A finger of a prosthetic hand bends by walking its motor round a fixed gear. You are designing that gear. The ratio is that of 25 teeth on a full circle, and the finger moves through 90°, which takes the worm from straight below the axis to straight in front of it; the thumb goes 3° further.

The worm is case-hardened, single-start, module 0.6, with a 7 mm pitch diameter, 8 mm outside, 25° flanks and a thread 0.85 mm thick. Its axis stays 11 mm from the knuckle's, which is a 3 mm pin.

The gear sits in an aluminium fork, in a slot 4.56 mm wide. The fork's roof begins 3.4 mm above the axis; the slot is open from 4.2 mm behind the axis forward. That roof has to stop the gear from turning. A cord 0.7 mm thick is anchored in the gear and runs down both its sides.

A bag in the hand puts 3.5 N m on it, at rest. The motor's own 0.98 N m is small beside that. 500 a year; no hob of this size exists in the shop.

At a pitch radius of 7.5 mm, 3.5 N m is 467 N, and in the worst case one tooth takes it at its tip. Square to the 25° flank the push is 467 / cos 25° ≈ 515 N. It leans 30° at the tip, so 515 × cos 30° ≈ 445 N of it bends the tooth, 0.98 mm above the root. The root is 1.25 mm thick and 4.5 mm wide: 6 × 445 × 0.98 / (4.5 × 1.25²) ≈ 370 MPa. Drawn aluminium bronze CuAl10 in its nickel-iron grade yields at 400 or more and runs well on hard steel. That leaves less than a tenth to spare, so a softer temper won't do.

The teeth are short, 0.5 mm above and 0.62 below the pitch line, which keeps them stiff. The blank is turned with a throat of 3 mm radius that wraps the worm. In place of hobbing, each gap is profiled on an indexer.

Only ten gaps are cut. They cover the finger's 90° with more than a tooth to spare at each end. The other side is milled to a step that fits the fork: a lip lies under the roof, and the part in front of it rises into the slot. Load turns the lip up against the roof, so no key or screw is needed. A 1 mm eye behind the axis anchors the cord.

The model, in FreeCAD:

```python
"""Worm wheel, drawn lying flat: z is the knuckle's axis, x points forward, and y points up to the fork's roof."""

import FreeCAD as App
import Part
from FreeCAD import Vector
from math import asin, atan, cos, degrees, hypot, radians, sin, sqrt, tan

Z = Vector(0, 0, 1)
SIDES = (1, -1)
KNUCKLE_ROD = 3
BASE_ROOF = 3.4
KEY_X = -4.2
FACET_END = 4.4
MODULE, TEETH, WHEEL_W, WHEEL_R, WORM_PITCH_D, PRESSURE_ANGLE, BACKLASH = 0.6, 25, 4.5, 8.2, 7, 25, 0.07
ADDENDUM, TIP_PLAY, THREAD_T = 0.5, 0.12, 0.85  # stub teeth; the steel thread is thinner than the bronze tooth
SECTOR_GAPS, WHEEL_GROOVES = range(-8, 2), (-2.7, 3.4)
MOTOR_Z = -(MODULE * TEETH + WORM_PITCH_D) / 2
TENDON_EYE = (-4.6, -2.6)


def polar(r, angle):
    return r * cos(radians(angle)), r * sin(radians(angle))


WORM_R = WORM_PITCH_D / 2 + ADDENDUM
THROAT_R = WORM_PITCH_D / 2 - ADDENDUM
FLANK_SLOPE, TOOTH_ANGLE = tan(radians(PRESSURE_ANGLE)), 360 / TEETH


def meshing_point(reach, z, side):
    """Radius and angle on the wheel of what a flank of the worm touches, at a reach from the worm's axis and z off the wheel's middle."""
    r, pitch_r, depth = hypot(reach, z), MODULE * TEETH / 2, reach - WORM_PITCH_D / 2
    along = side * ((THREAD_T + BACKLASH) / 2 - (r - WORM_PITCH_D / 2) * FLANK_SLOPE) + MODULE / 2 * asin(z / r)
    contact = depth / (side * FLANK_SLOPE * reach / r + MODULE / 2 * z / r**2)
    return hypot(pitch_r - depth, contact), degrees(atan(contact / (pitch_r - depth)) + (along - contact) / pitch_r)


def tooth_gap():
    """The room that the worm's thread sweeps in the wheel, on the x axis."""
    sections = []
    for z in [k * (WHEEL_W + 0.2) / 6 for k in range(-3, 4)]:
        tip, end, floor = sqrt(WORM_R**2 - z**2), THROAT_R - 0.2, -MOTOR_Z - sqrt((WORM_R + TIP_PLAY) ** 2 - z**2)
        flanks = [[meshing_point(reach, z, s) for reach in (tip, (tip + end) / 2, end)] for s in SIDES]
        a, b = [[Vector(*polar(*point), z) for point in ((floor, flank[0][1]), *flank)] for flank in flanks]
        sections.append(Part.Wire([
            Part.makeLine(a[0], a[1]),
            Part.Arc(a[1], a[2], a[3]).toShape(),
            Part.makeLine(a[3], b[3]),
            Part.Arc(b[3], b[2], b[1]).toShape(),
            Part.makeLine(b[1], b[0]),
            Part.makeLine(b[0], a[0]),
        ]))
    return Part.makeLoft(sections, True)


def throated_wheel(gaps):
    # The throat wraps the worm, so that the flanks bear on lines across the whole face, mostly on two teeth at once
    gap = tooth_gap()
    wheel = Part.makeCylinder(WHEEL_R, WHEEL_W, Vector(0, 0, -WHEEL_W / 2))
    wheel = wheel.cut(Part.makeTorus(-MOTOR_Z, THROAT_R))
    # Turn the seams to +y, where the wheel is cut away, so that they split no tooth
    wheel = wheel.rotated(Vector(), Z, 90)
    for k in gaps:
        wheel = wheel.cut(gap.rotated(Vector(), Z, (k + 0.5) * TOOTH_ANGLE))
    return wheel


# At the stall the flanks are pressed with 350 to 490 MPa. The step keys the wheel into the slot of the digit's base, both ways round
wheel = throated_wheel(SECTOR_GAPS)
cut_h = WHEEL_W + 2
corners = [(-9, 0), (-5.7, 0), (-5.7, BASE_ROOF), (KEY_X, BASE_ROOF), (KEY_X, 4.7), (WHEEL_GROOVES[1], 4.7), (WHEEL_GROOVES[1], FACET_END),
           (9, FACET_END), (9, 9), (-9, 9)]
profile = Part.makePolygon([Vector(x, y, -cut_h / 2) for x, y in corners + corners[:1]])
wheel = wheel.cut(Part.Face(profile).extrude(Z * cut_h))
for x in WHEEL_GROOVES:
    groove = Part.makeBox(1.1, 9 - (FACET_END - 0.3), cut_h, Vector(x - 1.1 / 2, FACET_END - 0.3, -cut_h / 2))
    wheel = wheel.cut(groove)
wheel = wheel.cut(Part.makeCylinder(KNUCKLE_ROD / 2, cut_h, Vector(0, 0, -cut_h / 2)))
wheel = wheel.cut(Part.makeCylinder(1 / 2, cut_h, Vector(*TENDON_EYE, -cut_h / 2)))

result = wheel
Part.show(result)
```
